- Joins a clock's second hand to its shaft and covers the centre of the dial; it must go with gold-coloured hands.
- Datum: tip of the seconds pin at z = 0, z toward the viewer.
- Pin: 1 mm diameter, turning with up to 0.15 N mm. The joint must push on at any angle and grip.
- The pin emerges from the minute tube, which ends at z = -2.3.
- Minute hand: front face at z = -1.84, with a 3.42 mm hole round the axis.
- Second hand: 0.38 mm aluminium, 2.65 mm hole, 7.5 mm hub. It must be fixed for good and run at least 1 mm clear of the minute hand.
- Cover pane at z = 11.2.
- 200,000 a year.

A small round stepped part in this quantity suits cold heading, here in brass C260, followed by slitting.

The domed head is 6.5 mm across and 1.6 mm high, inside the hand's hub. A 2.5 mm stem passes through the hand and is staked behind it to 3.3 mm, wider than the 2.65 mm hole.

Below that, a 1.7 mm pipe runs back 4 mm. The pin bottoms 1.8 mm deep in its socket, which sets the hand's back at z = 2.2, 4 mm above the minute hand. The pipe's end stays 0.5 mm off the minute tube.

A slit 0.65 mm wide and 3 mm long makes two jaws. They are pinched to a 0.95 mm throat, so each springs 0.025 mm on the pin. A 1.3 mm mouth leads the pin in.

CAD program (FreeCAD, mm):

```python
"""Cap. Domed head, stem staked behind the second hand, and a slit pipe that grips the seconds pin.

Here z = 0 is the back of the second hand, 2.2 mm in front of the pin's tip.
"""

import math

import FreeCAD as App
import Part
from FreeCAD import Vector

SECOND_PIN = 1
SECOND_T = 0.38
CAP_D, CAP_EDGE, CAP_H = 6.5, 0.5, 1.6
STEM_D = 2.5
STAKE_D = 3.3
STAKE_H = 0.25
PIPE_D, PIPE_L, SOCKET_D, SOCKET_DEPTH = 1.7, 4, 1.05, 1.8
SLIT_W, SLIT_L, THROAT_D = 0.65, 3, SECOND_PIN - 0.05  # two jaws, pinched on a gauge pin when the cap is staked
MOUTH_D, MOUTH_L = 1.3, 0.2  # lead-in for the pin
SHOULDER_L, NECK_L = 0.27, 0.7  # the stem's end and the cone below it give the metal for the stake
staked = True

dome_h = CAP_H - CAP_EDGE
dome_r = ((CAP_D / 2) ** 2 + dome_h**2) / (2 * dome_h)
half_angle = math.asin(CAP_D / 2 / dome_r) / 2
dome_mid = Vector(dome_r * math.sin(half_angle), 0, CAP_H - dome_r + dome_r * math.cos(half_angle))

center = Vector(0, 0, 0)
rim_bottom = Vector(CAP_D / 2, 0, 0)
rim_top = Vector(CAP_D / 2, 0, CAP_EDGE)
apex = Vector(0, 0, CAP_H)
profile = Part.Wire([
    Part.LineSegment(center, rim_bottom).toShape(),
    Part.LineSegment(rim_bottom, rim_top).toShape(),
    Part.Arc(rim_top, dome_mid, apex).toShape(),
    Part.LineSegment(apex, center).toShape(),
])
cap = Part.Face(profile).revolve(Vector(0, 0, 0), Vector(0, 0, 1), 360)
cap.translate(Vector(0, 0, SECOND_T))

cap = cap.fuse(Part.makeCylinder(STEM_D / 2, SECOND_T))
cap = cap.fuse(Part.makeCylinder(PIPE_D / 2, PIPE_L, Vector(0, 0, -PIPE_L)))
if staked:
    cap = cap.fuse(Part.makeCylinder(STAKE_D / 2, STAKE_H, Vector(0, 0, -STAKE_H)))
else:
    cap = cap.fuse(Part.makeCylinder(STEM_D / 2, SHOULDER_L, Vector(0, 0, -SHOULDER_L)))
    cap = cap.fuse(Part.makeCone(PIPE_D / 2, STEM_D / 2, NECK_L, Vector(0, 0, -SHOULDER_L - NECK_L)))
cap = cap.removeSplitter()

# socket
throat = THROAT_D if staked else SOCKET_D
profile = Part.makePolygon([
    Vector(0, 0, 0),
    Vector(MOUTH_D / 2, 0, 0),
    Vector(throat / 2, 0, MOUTH_L),
    Vector(SOCKET_D / 2, 0, SOCKET_DEPTH),
    Vector(0, 0, SOCKET_DEPTH),
    Vector(0, 0, 0),
])
socket = Part.Face(profile).revolve(Vector(0, 0, 0), Vector(0, 0, 1), 360)
socket.translate(Vector(0, 0, -PIPE_L))
slit = Part.makeBox(2 * PIPE_D, SLIT_W, SLIT_L, Vector(-PIPE_D, -SLIT_W / 2, -PIPE_L))

result = cap.cut(socket).cut(slit).removeSplitter()
Part.show(result)
```
